The front end of a 100 W servo motor locates the rotor's front bearing and joins the motor to its gearhead. Datum: the gearhead's mounting face, z = 0, positive into the motor.

- Gearhead: 40 mm square plate, 30 H7 bore 3 mm deep, two M4 threads on a 46 mm circle at 135° and 315°. The screws come from the motor's side.
- Bearing 608 (22 mm outside, 7 mm wide) at z = -0.5 to 6.5. In front of it is a wave washer, 17 to 21.6 mm across, 0.8 mm when fitted, pushing with 30 N.
- A 15 mm sleeve turns inside, ahead of z = -2.
- Stator: 40 mm square, front at z = 5, with a 34.4 mm centring bore. Its corners at 135° and 315° are hollowed to a 9 mm radius, where the heads of the M4 screws go. The winding's resin face is at z = 6.55 and must lose heat here.
- Two M3 tie screws at (15.75, 15.75) and (-15.75, -15.75), with heads on this side that must not stand out.
- Up to about 120 °C; 6,000 a year.

Heat and true running decide this part. A380 conducts well and die casts to near shape, with 2° of draft on the flange's sides. The faces, the 29.98 mm pilot, the 34.38 mm spigot and the bearing seat are then turned.

The spigot is solid from the bearing seat outward and ends 0.05 mm from the resin, a gap that a film of paste fills. Pockets would save some metal, but they would cut the area that takes the heat.

The bearing seat runs through flange and pilot, so the 7 mm bearing needs no extra length. A 1.2 mm lip at the front carries the wave washer, and its 17 mm bore clears the turning sleeve by 1 mm all round.

The flange is 5 mm thick. The tie heads sink 3.2 mm into it, below the joint face. Full corners give the two 4.5 mm mounting holes their metal.

The part in build123d (millimetres):

```python
"""Front bracket. Solid behind its flange, so that its whole face takes heat from the coils' resin."""

from math import cos, radians, sin
from build123d import *

LEAD_IN = 0.5  # chamfer of seats, spigots and shaft ends
EDGE = 0.3  # chamfer of small seats and plain edges
SLIP = 0.02  # a spigot is this much under its seat
DIE_DRAFT = 2.0
CLEAR = {2: 2.3, 2.2: 2.5, 2.5: 2.9, 3: 3.4, 4: 4.5}  # clearance holes, by screw
FRONT_BEARING = (8, 22, 7)  # 608
WAVE_WASHER = (17, 21.6, 0.8)  # bore, outside, fitted height
FRAME = 40
FRONT_R = 2.5
MOTOR_PILOT_D, MOTOR_PILOT_L = 30, 2.5  # h7
MOTOR_SCREW = 4
MOTOR_SCREW_CIRCLE = 46
FLUTE_ANGLE = 135
FRONT_T = 5
BODY_GROW = 0.2  # at the parting; the draft takes it off again
JACKET_FRONT_BORE = 34.4
BRACKET_SPIGOT_L = 1.5
TIE_SCREW = 3
TIE_AT = 15.75
TIE_HEAD_D = 6
TIE_HEAD_L = 3.2
FRONT_LIP_D = 17
FRONT_SEAT_Z = FRONT_T + BRACKET_SPIGOT_L - FRONT_BEARING[2]
FRONT_LIP_Z = FRONT_SEAT_Z - WAVE_WASHER[2]


def polar(radius, angle):
    return radius * cos(radians(angle)), radius * sin(radians(angle))


def ring_of(circle, count, start=0):
    return [polar(circle / 2, start + 360 * k / count) for k in range(count)]


MOTOR_HOLES = ring_of(MOTOR_SCREW_CIRCLE, 2, FLUTE_ANGLE)
TIES = [(TIE_AT, TIE_AT), (-TIE_AT, -TIE_AT)]


def half_section(*corners):
    """The sketch of a turned shape, from its corners (diameter, z) or (diameter, z, chamfer); a negative chamfer is a radius."""
    with BuildSketch(Plane.XZ) as section:
        with BuildLine():
            Polyline([(d / 2, z) for d, z, *_ in corners], close=True)
        make_face()
        for d, z, size in (corner for corner in corners if len(corner) == 3):
            vertex = section.vertices().sort_by_distance((d / 2, z, 0))[0]
            chamfer(vertex, size) if size > 0 else fillet(vertex, -size)
    return section.sketch


pilot, spigot, end, seat = MOTOR_PILOT_D - SLIP, JACKET_FRONT_BORE - SLIP, FRONT_T + BRACKET_SPIGOT_L, FRONT_BEARING[1] + SLIP
with BuildPart() as bracket:
    with BuildSketch():
        RectangleRounded(FRAME + 2 * BODY_GROW, FRAME + 2 * BODY_GROW, FRONT_R)
    extrude(amount=FRONT_T, taper=DIE_DRAFT)
    revolve(half_section((0, -MOTOR_PILOT_L), (pilot, -MOTOR_PILOT_L, LEAD_IN), (pilot, 0), (0, 0)), Axis.Z)
    # Spigot, bearing seat and lip
    revolve(half_section((0, FRONT_T), (spigot, FRONT_T), (spigot, end, EDGE), (0, end)), Axis.Z)
    revolve(half_section((0, -MOTOR_PILOT_L), (FRONT_LIP_D, -MOTOR_PILOT_L), (FRONT_LIP_D, FRONT_LIP_Z), (seat, FRONT_LIP_Z), (seat, end - EDGE),
                         (seat + 2 * EDGE, end), (0, end)), Axis.Z, mode=Mode.SUBTRACT)
    with Locations(MOTOR_HOLES):
        Hole(CLEAR[MOTOR_SCREW] / 2)
    with Locations([Location((x, y, 0), (180, 0, 0)) for x, y in TIES]):
        CounterBoreHole(CLEAR[TIE_SCREW] / 2, TIE_HEAD_D / 2, TIE_HEAD_L)

result = bracket.part
```
